The tank of a misting robot holds 16 litres and must be airtight. This part closes its top. Zero is the tank's centre.
- Seat in the polypropylene tank: 318.7 x 344.7 with corners of R27.3, on a ledge 2 wide all round.
- A chimney, 78.8 across at this height, passes through at (0, 8).
- A filler neck with a 108 spigot, 4 long, sits at (−78, 103), flush with the upper face.
- Two bow handles, 110 long, stand at x ±135. The full tank is lifted by them, 90 N each.
- All of these are joined airtight, for good.
- Inside it is splashed with disinfectant.
- 600 a year.

Everything round this part is welded to it, so it is polypropylene like the tank. A flat sheet is enough, because the shape is only an outline and two holes. A laser cuts it with no tool.

The thickness is 4, which matches the neck's spigot and carries the handles. They stand 24 from the edge. If only the sheet along a handle's 110 works, 90 × 24 = 2,160 N mm on a section modulus of 293 mm³ gives about 7 MPa, well below the yield of polypropylene.

The outline is 318.3 x 344.3 and leaves 0.2 a side for the weld. The chimney's hole is 79.2, also 0.2 a side, and the neck's is 108.2. Between the two holes about 29 of sheet remains, and beside the neck 15 at the narrowest.

The part in OpenSCAD (millimetres):

```openscad
// Tank cover. Shuts the tank, so that no wave gets out.

$fn = 192;

FIT_UP = 0.1;  // gap of a weld seam
WALL = 3;
FILLER_AT = [-78, 103];
PIPE_Y = 8;
BASIN_Z = 138;
RIB_H = 3.4;
TANK_Z = BASIN_Z + RIB_H;
TANK = [314, 340];  // holds 16 litres
TANK_R = 25;
TANK_TOP = 366;
TANK_DRAFT = 1;
TANK_COVER_Z = 336;
TANK_COVER_T = 4;
TANK_LEDGE = 2;
NECK_SPIGOT = 108;
CHIMNEY_OUTSIDE = [83, 78.2];
eps = 0.01;

module holes(spots, d, depth) {
    for (spot = spots)
        translate([spot[0], spot[1], -eps])
            cylinder(d = d, h = depth + 2 * eps);
}

TANK_SLOPE = tan(TANK_DRAFT);
COVER_SEAT = TANK_LEDGE - WALL + (TANK_COVER_Z - TANK_Z - WALL) * TANK_SLOPE;  // how far the cover's seat lies outside the tank's floor

// The chimney's outside at a height.
function chimney_d(z) =
    CHIMNEY_OUTSIDE[0] - (CHIMNEY_OUTSIDE[0] - CHIMNEY_OUTSIDE[1]) * (z - TANK_Z) / (TANK_TOP - TANK_Z);

out = COVER_SEAT - 2 * FIT_UP;

module cover() {
    difference() {
        linear_extrude(height = TANK_COVER_T)
            offset(r = TANK_R + out)
                square([TANK[0] - 2 * TANK_R, TANK[1] - 2 * TANK_R], center = true);
        holes([[0, PIPE_Y]], chimney_d(TANK_COVER_Z) + 4 * FIT_UP, TANK_COVER_T);
        holes([FILLER_AT], NECK_SPIGOT + 2 * FIT_UP, TANK_COVER_T);
    }
}

cover();
```
